A busbar elbow's housing is closed above and below by covers, each made of two halves that meet at the corner. This is the half on the left, seen from outside the housing with the corner pointing away from you. Datum: crossing of the centre lines on the flange seat; x runs out along the leg, y toward the outside of the turn.
- Partner half: meets on the 45° plane through the datum, watertight near the centre line.
- Housing: 140 mm wide, ending at x = 263; top edge 29 mm above the seat.
- Seat: two flanges 4 mm thick, from 14 to 66.5 mm either side of centre. Their outer edges shift slightly with the stack; hide them without touching.
- Shear pins, 6.1 mm, 6 kN sideways each: (74, −32), (53, 32), (196, −32), (201, 32).
- M10 hanger rods: (200, ±53.5). M6 screws: (249, ±56).
- An end block 132 mm long and 25 mm high sits inside.
- 4,000 a year.

The section is constant along the leg, so I extrude it in 6063-T6, saw the mitre and drill it. The alloy welds, which makes the corner watertight; the root is milled flush afterwards so that it doesn't lift off the seat.

The pins set the floor. At 4 mm each bears 6,000 / (6.1 × 4) = 246 MPa, close to the 275 or so that I allow. A 3 mm floor would see 328.

Lips 3.5 mm thick rise to the 29 mm level. They leave 133 mm between them, so the 132 mm block drops in with 0.5 mm at each end.

Below the seat a rim 1.5 mm thick hangs down 4 mm, the depth of a flange. Its inner face is 68.5 mm from centre, 2 mm clear of the flange, so it hides the seam but never decides where the flange sits. Holes are 12 mm for the M10 rods and 7 mm for the M6 screws. Section corners are rounded by 0.5 mm.

The model, in build123d:

```python
"""Cover A. The origin is the brief's datum, but the leg runs along -x, so every x in the brief is negative here. Lips point to +z."""

from build123d import *

BAR_H = 60
FILM = 0.5  # two layers of 0.25 polyester, class B, unbroken from tip to tip
EDGE_LINER_T = 0.25
STACK_H = BAR_H + 2 * FILM
WIDTH, HEIGHT, LEG = 140, 120, 263
ROOM_H = STACK_H + 2 * EDGE_LINER_T + 0.5  # the covers seat on the flanges, never on the film
COVER_H = (HEIGHT - ROOM_H) / 2
LIP_T = 3.5
COVER_T = 4  # the floor, in which the rivets bear
FLANGE_T = 4
RIM_T = 1.5
EDGE_R = 0.5
HANGER_D, HANGER_X, HANGER_Y = 12, 200, 53.5  # for M10 hanger rods
RIVET_Y = 32
RIVET_X = {"A": (74, 53), "B": (92, 33)}  # inner and outer rivet at the mitre, in each hand of cover
RIVET_END_X = (196, 201)
BLOCK_W = 28
BLOCK_X = LEG - BLOCK_W / 2
BOSS_Y = 56
BOLT_HOLE = 7  # ISO 273, coarse
RIVET_HOLE = 6.1


def rivet_places(hand):
    return [(-x, y) for pair in (RIVET_X[hand], RIVET_END_X) for x, y in zip(pair, (-RIVET_Y, RIVET_Y))]


def seam_holes(hand):
    """Diameter: places of the holes through a cover and the flanges under it, on the left leg."""
    return {RIVET_HOLE: rivet_places(hand),
            HANGER_D: [(-HANGER_X, y) for y in (-HANGER_Y, HANGER_Y)],
            BOLT_HOLE: [(-BLOCK_X, y) for y in (-BOSS_Y, BOSS_Y)]}


def cover_section():
    with BuildSketch() as section:
        Rectangle(WIDTH, COVER_H, align=(Align.CENTER, Align.MIN))
        with Locations((0, COVER_T)):
            Rectangle(WIDTH - 2 * LIP_T, COVER_H, align=(Align.CENTER, Align.MIN), mode=Mode.SUBTRACT)
        with GridLocations(WIDTH - RIM_T, 0, 2, 1):
            Rectangle(RIM_T, FLANGE_T, align=(Align.CENTER, Align.MAX))
        fillet(section.vertices(), EDGE_R)
    return section.sketch


hand = "A"
side = 1

with BuildPart() as part:
    with BuildSketch(Plane.YZ.offset(-LEG)):
        add(cover_section())
    extrude(amount=LEG + WIDTH)
    split(bisect_by=Plane((0, 0, 0), z_dir=(-1, side, 0)))
    for d, places in seam_holes(hand).items():
        with Locations([(x, side * y) for x, y in places]):
            Hole(d / 2)

result = part.part
```
